This is the outer shell of a 24 V wheel motor. It holds the stator, sets flange and end plate in line, and passes the winding's heat, about 25 W, to the flange.

Lengths run from the end that meets the flange, z = 0:
- Flange: spigot of 48.97 mm, 2.5 mm long.
- Stator stack: 50 mm across, from z = 10 to 28, put in from the rear and bonded with epoxy, 0.05 mm a side. It needs a stop at z = 10.
- End plate: spigot of 50.07 mm, 4 mm long, with a rim that rests on the shell's end at z = 41.5.
- Four tie screws inside the shell pull the end plate toward the flange. The motor's three insulated leads come out through a slot in the end plate and bend outward over the shell's rear end, so its edges must not be sharp.

The whole shell passes a 53.5 mm opening in a chassis plate. The stator's torque is 0.84 N m at peak. The outside is visible and should look black. Number a year: 1,500.

Heat and alignment decide this piece. Aluminium tube conducts well and needs little turning, and both bores are cut in one chucking, so stator, flange and end plate share one axis.

The outside is 53 mm, which leaves 0.25 mm a side in the opening before paint. The front bore is 49 mm for the flange. From z = 10 it opens to 50.1 mm: the stack's 50 mm and its glue. The step between them, 0.55 mm high, is the stop that sets the stator's position. The same 50.1 mm runs to the rear end, so one bore takes both the stack and the end plate.

The walls are 2 mm in front and 1.45 mm round the stator. The tie screws only press the shell lengthwise, and the torque is small, so that is enough.

Each bore has a 0.5 mm lead-in. The paint is 20 µm thick and stays outside only, because it would spoil the fits and the bond.

CAD program (FreeCAD, mm):

```python
"""Motor housing."""

import FreeCAD as App
import Part
from FreeCAD import Vector

EDGE, LEAD = 0.3, 0.5                       # broken edge, lead-in chamfer
BOND = 0.05
MOTOR_D = 53
HOUSING_L = 41.5
HOUSING_BORE = 49
STATOR_D = 50
STATOR_SEAT_D = STATOR_D + 2 * BOND         # epoxy
STACK_AT = 10


def half_section(*corners):
    """The section of a turned piece, from (diameter, z) corners."""
    points = [Vector(d / 2, 0, z) for d, z in corners]
    return Part.Face(Part.makePolygon(points + points[:1]))


seat = STATOR_SEAT_D
section = half_section((HOUSING_BORE + 2 * LEAD, 0), (MOTOR_D, 0),
                       (MOTOR_D, HOUSING_L - EDGE), (MOTOR_D - 2 * EDGE, HOUSING_L),
                       (seat + 2 * LEAD, HOUSING_L), (seat, HOUSING_L - LEAD), (seat, STACK_AT),
                       (HOUSING_BORE, STACK_AT), (HOUSING_BORE, LEAD))
housing = section.revolve(Vector(0, 0, 0), Vector(0, 0, 1), 360)

result = housing
Part.show(result)
```
